In a quadcopter's body, four arm roots, each 7 mm thick, are clamped between a 2 mm lower plate and this one. It also carries the electronics. Positions are from the aircraft's centre, x across and y lengthwise.

- M3 screws from below must find a fixed, lasting thread here at (±18.8, ±26.3) for the arms and at (±15.25, ±15.25) for the boards.
- Four more M3 screws pass through at (±9.6, ±35.2) into 5 mm posts standing on top.
- Two thermal pads, 18 x 17 mm, lie on top at (0, ±21.8) and pass heat into the plate.
- A 20 mm wide load strap loops over the lower plate at the centre. Keep the area within x ±6 and y ±10 open above it.
- Each arm brings 45 N of thrust, 178 mm out from the plate's edge.
- Outdoor use; 20,000 a year.

The screws need lasting threads in a thin plate, so I use eight steel press nuts. They set the material: 6061-T6 is soft enough for the nuts to clinch, and it conducts the boards' heat well. The plate is 2 mm thick and blanked, with 4.2 mm holes for the nuts and 3.2 mm clearance holes for the post screws.

An arm's moment is 45 N x 178 mm = 8 N m. The two plates lie 9 mm apart between their middles, so each carries about 890 N per arm. Two arms push across the centre line with 1,450 N together. The section there is 71 x 2 mm, which gives 10 MPa.

A 16 x 21 mm window clears the strap. It ends at y = 10.5 mm, so the thermal pads, which start at 13.3 mm, lie fully on metal. The sides flare to about 49 mm at the arm screws, which leaves at least 2.7 mm of metal round those nut holes. Between the flares the plate is 40.2 mm wide. The nuts set both widths: an M3 press nut needs about 4.8 mm from its hole's centre to the edge, or the edge bulges and grips it less. The board nuts have 4.85 mm and the arm nuts 4.84 mm; a plate 38 mm wide with flares of 47 mm would leave them only 3.75 mm and 4.35 mm.

CAD program (FreeCAD, mm):

```python
"""Middle plate."""

import math

import FreeCAD as App
import Part
from FreeCAD import Vector

CORNERS = [(1, -1), (-1, -1), (-1, 1), (1, 1)]  # front left, front right, rear right, rear left
PLATE_T = 2
M3_CLEAR = 3.2
PRESS_NUT_HOLE = 4.2
STACK_PITCH = 30.5
ROOT_NUT = (18.8, 26.3)
WAIST_POST = (9.6, 35.2)


def four(point):
    return [(sx * point[0], sy * point[1]) for sx, sy in CORNERS]


def across(half):
    """A whole outline from its +x half; corners are (x, y, radius)."""
    return half + [(-x, y, r) for x, y, r in reversed(half) if x]


def oblong(x, y, w, h, r):
    return [(x + sx * w / 2, y + sy * h / 2, r) for sx, sy in CORNERS]


STACK_HOLES = four((STACK_PITCH / 2, STACK_PITCH / 2))
WAIST = [(25.1, 26, 3.5), (20.1, 17.5, 4), (20.1, -17.5, 4), (25.1, -26, 3.5)]  # at least 4.8 from the press nuts' centres to the edge
STRAP_X, STRAP_SLOT = 6.5, (3, 21)  # for the payload's 20 mm strap, which loops through the room between the arm roots
MIDDLE_WINDOW = oblong(0, 0, 2 * STRAP_X + STRAP_SLOT[0], STRAP_SLOT[1], 3)  # over the strap
MIDDLE_OUTLINE = across([(6.5, 46, 2), (6.5, 40.3, 1.5), (12.5, 40.3, 3), (16, 38, 2), *WAIST,
                         (16, -38, 2), (12.5, -40.3, 3), (6.5, -40.3, 1.5), (6.5, -46, 2)])


def outline(corners):
    """The face inside corners (x, y, radius)."""
    arcs = []
    for i, (x, y, r) in enumerate(corners):
        corner = Vector(x, y, 0)
        before = (Vector(*corners[i - 1][:2], 0) - corner).normalize()
        after = (Vector(*corners[(i + 1) % len(corners)][:2], 0) - corner).normalize()
        half_angle = before.getAngle(after) / 2
        setback = r / math.tan(half_angle)
        inward = (before + after).normalize()
        arcs.append((corner + before * setback,
                     corner + inward * (r / math.sin(half_angle) - r),
                     corner + after * setback))
    edges = []
    for i, (start, middle, end) in enumerate(arcs):
        edges.append(Part.Arc(start, middle, end).toShape())
        edges.append(Part.LineSegment(end, arcs[(i + 1) % len(arcs)][0]).toShape())
    return Part.Face(Part.Wire(edges))


def holes(points, diameter):
    return [Part.makeCylinder(diameter / 2, PLATE_T + 2, Vector(x, y, -1)) for x, y in points]


plate = outline(MIDDLE_OUTLINE).extrude(Vector(0, 0, PLATE_T))
plate = plate.cut(outline(MIDDLE_WINDOW).extrude(Vector(0, 0, PLATE_T)))
for hole in holes(four(ROOT_NUT) + STACK_HOLES, PRESS_NUT_HOLE) + holes(four(WAIST_POST), M3_CLEAR):
    plate = plate.cut(hole)

result = plate
Part.show(result)
```
